Please design the ring that frames a clock's dial and holds its window on the front panel. Measure from the dial's axis and the panel's front face.

The panel is 0.5 mm thick with a 49.5 mm opening. It has four slots at 90°, each 3.4 mm long and 0.8 mm wide, centred at radius 28.35 mm. The window lies on the panel. It is 1.7 mm high and 56.2 mm across at the panel, and its edge rises straight for 0.7 mm, then slopes in to 53.2 mm at the front. Dial marks reach 45 mm diameter and must all show. Behind the panel the hands sweep to radius 21 mm.

The ring is handled when the clock is cleaned but carries no other load. It should look finished from the front. Annual need: 20,000.

Window and ring should go on together without screws showing. The bezel is a shallow cup drawn from 0.5 mm brass C260, which also lets its tabs fold without cracking. It is tumbled and lacquered.

Its outside is 57.4 mm, so the 56.4 mm inside leaves the window 0.1 mm all round. The rim stands 2.2 mm high on the panel: 1.7 mm for the window plus the sheet. The bevelled front follows the window's sloping edge. A 47 mm sight hole shows every mark and still laps the window's face by about 3 mm.

Four 3 mm tabs continue the rim through the slots and are turned inward behind the panel. They end at radius 26.7 mm, which gives them about 1.2 mm of grip beyond the slot and keeps them well outside the hands. Turned by hand, they may leave the window slightly loose.

CAD program (FreeCAD, mm):

```python
"""Bezel. Its front lies on z = 0 and looks along +Z; the panel's front face is at z = -2.2."""

import FreeCAD as App
import Part
from FreeCAD import Vector

SHEET = 0.5
BEVEL = (1.8, 1.2)
BEZEL_D = 57.4
BEZEL_H = 2.2
SIGHT_D = 47
TAB_W = 3
TAB_L = 2


def drawn_cup(d, height):
    """Bevelled shell, its face on z = 0 and its rim below."""
    wall = Part.makeCylinder(d / 2, height - BEVEL[1], Vector(0, 0, -height))
    bevel = Part.makeCone(d / 2, d / 2 - BEVEL[0], BEVEL[1], Vector(0, 0, -BEVEL[1]))
    body = wall.fuse(bevel).removeSplitter().Solids[0]
    edges = [
        e
        for e in body.Edges
        if isinstance(e.Curve, Part.Circle) and e.Curve.Center.z > -height + 0.01
    ]
    body = body.makeFillet(2 * SHEET, edges).Solids[0]  # drawing radii
    mouth = min(body.Faces, key=lambda f: f.CenterOfMass.z)
    return body.makeThickness([mouth], -SHEET, 1e-4)


staked = True

behind = BEZEL_H + SHEET
bezel = drawn_cup(BEZEL_D, behind if staked else behind + TAB_L - 0.1)
if staked:
    base = Vector(0, 0, -behind - SHEET)
    ring = Part.makeCylinder(BEZEL_D / 2, SHEET, base).cut(
        Part.makeCylinder(BEZEL_D / 2 - TAB_L, SHEET, base)
    )
    bezel = bezel.fuse(ring).removeSplitter().Solids[0]
    bottom = min(bezel.Faces, key=lambda f: f.CenterOfMass.z)
    rim = max(bottom.Edges, key=lambda e: e.Curve.Radius)
    bezel = bezel.makeFillet(0.9 * SHEET, [rim])

starts = (-TAB_W / 2 - BEZEL_D, TAB_W / 2)
corners = [
    Part.makeBox(BEZEL_D, BEZEL_D, 2 * TAB_L + 1, Vector(x, y, -BEZEL_H - 2 * TAB_L - 1))
    for x in starts
    for y in starts
]

sight = Part.makeCylinder(SIGHT_D / 2, behind + 1, Vector(0, 0, -behind))

result = bezel.cut(corners).cut(sight).removeSplitter()
Part.show(result)
```
